Between a gland nut and its O-ring we need a part that presses the ring home and protects the end of a quartz tube. Take the nipple's end face as zero, outward positive.

The tube is 23 mm outside and 20 mm bore. Its end lies at 6 mm and may shift 4 mm either way. The O-ring lies just inside zero, round the tube, in a cone whose mouth is 28.8 mm. The aluminium nut has a pocket of 28.8 mm diameter from 0 to 11 mm. When the nut is tight, the ring must be pressed exactly at zero. A lamp with an 18.5 mm base slides through the middle; at the tube's other end, a 17.5 mm spring behind the lamp does.

The nut turns as it tightens and should not drag the ring round. Water pressure adds up to 180 N. The part sees UV light and 60 °C. Each unit takes six, so 1,800 a year.

PTFE is slippery, so the nut can turn on it without twisting the ring, and it stands UV and 60 °C. At this number it is turned and parted from tube stock; a mould would not pay.

The washer is a cup 11 mm long. It fills the nut's pocket, so its front face is at zero when the nut is tight. The outside, 28.4 mm, and the bore, 23.4 mm, each leave 0.2 mm a side. The 180 N acts on about 200 mm² of face, under 1 MPa.

At the outer end a 1 mm lip narrows the hole to 20.5 mm. It starts at 10 mm, where the tube's travel ends, and keeps the quartz off the aluminium. The lamp's base still passes with 1 mm a side. A 1 mm chamfer leads the cup into the pocket.

CAD program (CadQuery, mm):

```python
"""Thrust washer. z = 0 bears on the O-ring; the chamfer leads it into the nut."""

import cadquery as cq

WASHER_D, WASHER_BORE, WASHER_L, WASHER_EDGE = 28.4, 23.4, 11, 1  # a cup over the sleeve's end
WASHER_LIP, SEAT_D = 1, 20.5  # its lip keeps the quartz off the nut and clears it by 4; lamp and spring pass through

lip = WASHER_L - WASHER_LIP

result = (
    cq.Workplane("XY")
    .circle(WASHER_D / 2)
    .extrude(WASHER_L)
    .faces(">Z")
    .chamfer(WASHER_EDGE)
    .cut(cq.Workplane("XY").circle(WASHER_BORE / 2).extrude(lip))
    .cut(cq.Workplane("XY").circle(SEAT_D / 2).extrude(WASHER_L))
)
```
